- Backbone of a mower's right track unit, standing inside the track's loop. Lengths run forward from the sprocket axle, heights from the ground, depths inward from the beam's outer face.
- Gearbox on the inner face: axle height 113 mm, 50 mm pilot, four M6 on a 56 mm square. Its motor fills 48 to 150 mm forward, 111 to 187 mm high.
- Idler axle: M10, 480 mm forward, height 113, adjustable by 20 mm. An M8 screw 18.5 mm deep pulls it forward.
- Hanger, inside: M6 at 177 and 347 mm, heights 80 and 138.
- Track guide, outside: M6 at 226 and 254 mm, height 122.
- The belt's inner face runs at heights 21 and 205, and round both axles at a radius of 92 mm. Lugs 35 mm tall stand on it; at height 40 the nearer row passes 23 mm outside the outer face.
- Worst load: 392 N upward on one wheel, 62 mm outside the outer face, with 330 N sideways at the ground.

Gearbox, axle, hanger and guide all bolt to one upright plane, so the beam is a web of 3.42 mm S355, up to 128 mm high. A 24 mm top flange turned inward and a 16 mm toe turned outward stiffen it sideways. Wheel load and side push together twist it with about 59 N m, some 115 MPa of shear in the open section.

The top flange stops 156 mm ahead of the sprocket axle, 6 mm before the motor begins. The toe ends 20 mm short of each wheel's axis. From there the lower edge rises to 64 mm height at the ends, where the belt curves up.

The axle's slot is 11 mm wide with 20 mm of travel. At the front a tab 50 mm wide is folded inward to take the tension screw, so no separate bracket is needed. Laser cutting puts all holes in the flat blank, and the hanger's studs and the guide's weld nuts become part of the beam.

CAD program (FreeCAD, mm):

```python
"""Right beam."""

import math
import FreeCAD as App
import Part
from FreeCAD import Vector

T_BEAM = 3.42
CLEAR = {3: 3.4, 4: 4.5, 5: 5.5, 6: 6.6, 8: 9, 10: 11}  # clearance holes
WELD_NUT_HOLE = {6: 8, 8: 10.5}  # DIN 929: it takes the nut's centring collar
SIDES = (-1, 1)
TRACK_PITCH = 60
TEETH = 10
RUN_PITCHES = 8
CORD_R = round(TEETH * TRACK_PITCH / (2 * math.pi), 1)  # the cords lie on the sprocket's pitch circle, in the middle of the belt
BELT_T = 7
TREAD_H = 14
BELT_OUT = CORD_R + BELT_T / 2
AXLE_Z = BELT_OUT + TREAD_H
SPROCKET_Y = 248
WHEELBASE = RUN_PITCHES * TRACK_PITCH
IDLER_Y, TRACK_Y = SPROCKET_Y - WHEELBASE, SPROCKET_Y - WHEELBASE / 2
BEAM_LOW = 40
BEAM_TOP = 168
BEAM_FRONT = -296
BEAM_REAR = 300
BEAM_FLANGE = 24
BEAM_TOE, BEAM_SLOT_AT = 16, (-28, 110)
BEAM_END_RISE = 24  # the ends clear the belt
TENSION_TRAVEL, TENSION_TAB_W, TENSION_TAB_L = 20, 50, 32
TENSION_IN = 18.5  # tension screw, from the beam's outer face
HANGER_Y = -14
HANGER_HALF = 106
BEAM_BOLT_Y, BEAM_BOLT_Z, BEAM_STUD_D = 85, (80, 138), 6  # flush studs in the beam
GUIDE_BOLT_Z = 122
GUIDE_BOLT_PITCH = 28
GEARBOX_BOLT = 28
GEARBOX_PILOT = 50

X, Y, Z = Vector(1, 0, 0), Vector(0, 1, 0), Vector(0, 0, 1)


def outline(points):
    """A polygon's face."""
    return Part.Face(Part.makePolygon(points + points[:1]))


def rounded_path(points, radii):
    """The edges of an open path, its inner corners rounded."""
    edges, start = [], points[0]
    for a, p, b, r in zip(points, points[1:], points[2:], radii):
        v, w = (p - a).normalize(), (b - p).normalize()
        half = v.getAngle(w) / 2
        begin, end = p - v * (r * math.tan(half)), p + w * (r * math.tan(half))
        middle = p + (w - v).normalize() * (r / math.cos(half) - r)
        edges += [Part.LineSegment(start, begin).toShape(), Part.Arc(begin, middle, end).toShape()]
        start = end
    return edges + [Part.LineSegment(start, points[-1]).toShape()]


def bent_section(path, normal, t):
    """The edge view of a folded sheet, seen against the normal: the metal lies left of the path, with an inside radius t at each corner."""
    ways = [(b - a).normalize() for a, b in zip(path, path[1:])]
    left = [normal.cross(w) for w in ways]
    far = [p + (a + b) * (t / (1 + a.dot(b))) for p, a, b in zip(path, left[:1] + left, left + left[-1:])]
    radii = [2 * t if a.cross(b).dot(normal) > 0 else t for a, b in zip(ways, ways[1:])]
    edges = rounded_path(path, radii)
    edges.append(Part.LineSegment(path[-1], far[-1]).toShape())
    edges += rounded_path(far[::-1], [3 * t - r for r in radii[::-1]])
    edges.append(Part.LineSegment(far[0], path[0]).toShape())
    return Part.Face(Part.Wire(edges))


def slot(a, b, d):
    """A slot's face, square to x, between the centres a and b of its ends."""
    way = (b - a).normalize() * (d / 2)
    side = X.cross(way)
    return Part.Face(Part.Wire([
        Part.LineSegment(a - side, b - side).toShape(),
        Part.Arc(b - side, b + way, b + side).toShape(),
        Part.LineSegment(b + side, a + side).toShape(),
        Part.Arc(a + side, a - way, a - side).toShape(),
    ]))


def gearbox_holes():
    return [(0, 0, GEARBOX_PILOT + 0.3)] + [(u * GEARBOX_BOLT, v * GEARBOX_BOLT, CLEAR[6]) for u in SIDES for v in SIDES]


def beam_studs():
    return [(HANGER_Y + k * BEAM_BOLT_Y, z) for k in SIDES for z in BEAM_BOLT_Z]


def guide_screws():
    return [(TRACK_Y + k * GUIDE_BOLT_PITCH / 2, GUIDE_BOLT_Z) for k in SIDES]


def make_right_beam():
    """x runs inward from the outer face, y rearward from a point 248 mm ahead of the sprocket axle, z up from the ground. The top flange stops short of the motor, and the toe short of the wheels' axes."""
    t = T_BEAM
    web_front, motor_gap, knee = BEAM_FRONT + 3 * t, HANGER_Y + HANGER_HALF, BEAM_LOW + 3 * t
    path = [(BEAM_FLANGE, BEAM_TOP), (0, BEAM_TOP), (0, BEAM_LOW + t), (-BEAM_TOE, BEAM_LOW + t)]
    section = bent_section([Vector(x, BEAM_REAR, z) for x, z in path], -Y, t)
    beam = section.extrude(Vector(0, web_front - BEAM_REAR, 0))
    beam = beam.cut(Part.makeBox(BEAM_FLANGE, BEAM_REAR, 3 * t, Vector(0, motor_gap, BEAM_TOP - 3 * t)))
    for axis, end in ((IDLER_Y + TENSION_TRAVEL, web_front), (SPROCKET_Y - TENSION_TRAVEL, BEAM_REAR)):
        corner = [(axis, BEAM_LOW), (axis, knee), (end, BEAM_LOW + BEAM_END_RISE), (end, BEAM_LOW)]
        beam = beam.cut(outline([Vector(-BEAM_TOE, y, z) for y, z in corner]).extrude(X * (2 * BEAM_TOE)))

    path = [(0, web_front), (0, BEAM_FRONT), (TENSION_TAB_L, BEAM_FRONT)]
    tab = bent_section([Vector(x, y, AXLE_Z - TENSION_TAB_W / 2) for x, y in path], Z, t)
    beam = beam.fuse(tab.extrude(Z * TENSION_TAB_W)).removeSplitter()

    holes = [(SPROCKET_Y + u, AXLE_Z + v, d) for u, v, d in gearbox_holes()]
    holes += [(y, z, BEAM_STUD_D) for y, z in beam_studs()] + [(y, z, WELD_NUT_HOLE[6]) for y, z in guide_screws()]
    tools = [Part.makeCylinder(d / 2, 3 * t, Vector(-t, y, z), X) for y, z, d in holes]
    idler = Vector(-t, IDLER_Y, AXLE_Z)
    tools.append(slot(idler - Y * (TENSION_TRAVEL / 2), idler + Y * (TENSION_TRAVEL / 2), CLEAR[10]).extrude(X * (3 * t)))
    middle = Vector(-t, *BEAM_SLOT_AT)
    tools.append(slot(middle - Z * ((18 - 5) / 2), middle + Z * ((18 - 5) / 2), 5).extrude(X * (3 * t)))
    tools.append(Part.makeCylinder(CLEAR[8] / 2, 3 * t, Vector(TENSION_IN, BEAM_FRONT - t, AXLE_Z), Y))
    for tool in tools:
        beam = beam.cut(tool)
    return beam.removeSplitter()


result = make_right_beam()
Part.show(result)
```
